Purpose: tie the lower and upper chassis plates of a small robot together beside each drive wheel, and carry the wheel's damper and arm pivot.

For the left side, in mm from the floor under the axle line at the robot's middle (x forward, y left, z up): lower plate top at z = 40; upper plate underside at z = 186. The damper's top eye is centred at (34, 140, 169) on an M8 stud that starts at y = 110. The arm's pivot bolt, M6, lies along y at x = 80, z = 57, in a fork that bears on y = 110. The motor's cable leaves the axle inward at (0, 121, 82), and moves 13 up and 10 down.

Keep outside y = 82, where the battery's frame ends, and clear of a 16 mm post at (0, 143) under the upper plate. The damper pushes up with 450 N at worst. The right side is a mirror image. Quantity: 4,000 a year.

A Z-section does the job in two bends: foot inward on the lower plate, web from y = 107 to 110, head outward under the upper plate. I use 3.04 mm S355, laser-cut and powder coated, 188 mm long.

The damper's eye stands 31.5 mm off the web's middle, so 450 N bends the web with 14.2 N m. Even if all of that went down past the window, where two strips of 39 mm remain, the stress would be 118 MPa against 355. The head is bolted close above the stud and takes most of it.

The window, 110 x 76 with R15 corners, lets the motor's cable through over its whole travel.

The holes for stud and pivot are doubled at ±34 and ±80. The same piece, turned round, then serves the right side. Four M6 clinch nuts in the foot and three in the head allow screws from outside the chassis, where a driver reaches.

The model, in OpenSCAD:

```openscad
// Suspension bracket. Drawn for the left side, from the floor under the axle line at the robot's middle; its holes are doubled so that it serves on the right too.

$fn = 96;

SHEET = 3.04;
BEND_R = 3.2;
CLEAR_6 = 6.6;
CLEAR_8 = 9;
CLINCH_HOLE_6 = 8.7;
TYRE_D = 165;
AXLE_Z = TYRE_D / 2;
PIVOT = [80, 0, 57];
DAMPER_L = 75;
LOW_EYE = [34, 0, 94];
HIGH_EYE = LOW_EYE + [0, 0, DAMPER_L];
HANGER_Y = 107;
HANGER_L = 188;
HANGER_FEET = [-80, -28, 28, 80];
HANGER_HEADS = [-80, 0, 80];
FOOT_L = 24;  // of a bent steel foot, from the face of its web
FOOT_HOLE = 14;
BASE_Z = 37;
BASE_TOP = BASE_Z + SHEET;
TOP_Z = 186;

web = HANGER_Y + SHEET / 2;
low = BASE_TOP + SHEET / 2;
high = TOP_Z - SHEET / 2;

function arc(centre, r, from, to, steps = $fn / 4) =
    [for (i = [0:steps]) let (a = from + (to - from) * i / steps) centre + r * [cos(a), sin(a)]];

module rounded(length, width, radius) {
    offset(r = radius) square([length - 2 * radius, width - 2 * radius], center = true);
}

// Section of the sheet, y across and z up: a foot at the bottom, the web and a head at the top.
module section() {
    foot_end = HANGER_Y - FOOT_L;
    head_end = HANGER_Y + SHEET + FOOT_L;
    low_bend = [HANGER_Y - BEND_R, BASE_TOP + SHEET + BEND_R];
    high_bend = [HANGER_Y + SHEET + BEND_R, TOP_Z - SHEET - BEND_R];
    polygon(concat(
        [[foot_end, BASE_TOP]],
        arc(low_bend, BEND_R + SHEET, -90, 0),
        arc(high_bend, BEND_R, 180, 90),
        [[head_end, TOP_Z - SHEET], [head_end, TOP_Z]],
        arc(high_bend, BEND_R + SHEET, 90, 180),
        arc(low_bend, BEND_R, 0, -90),
        [[foot_end, BASE_TOP + SHEET]]
    ));
}

// Holes, depth to each side of the plane.
module drill(spots, d, depth = 8) {
    for (spot = spots)
        translate(spot) cylinder(d = d, h = 2 * depth, center = true);
}

// Windows, depth to each side of the plane.
module cut_out(spots, length, width, radius, depth = 8) {
    for (spot = spots)
        translate(spot)
            linear_extrude(height = 2 * depth, center = true) rounded(length, width, radius);
}

module level(z) {
    translate([0, 0, z]) children();
}

module side() {
    translate([0, web, 0]) rotate([90, 0, 0]) children();
}

difference() {
    rotate([90, 0, 90]) linear_extrude(height = HANGER_L, center = true) section();

    level(low) drill([for (x = HANGER_FEET) [x, HANGER_Y - FOOT_HOLE]], CLINCH_HOLE_6);
    level(high) drill([for (x = HANGER_HEADS) [x, HANGER_Y + SHEET + FOOT_HOLE]], CLINCH_HOLE_6);
    side() {
        drill([for (way = [1, -1]) [way * HIGH_EYE.x, HIGH_EYE.z]], CLEAR_8);
        drill([for (way = [1, -1]) [way * PIVOT.x, PIVOT.z]], CLEAR_6);
        cut_out([[0, AXLE_Z + 15]], 110, 76, 15);
    }
}
```
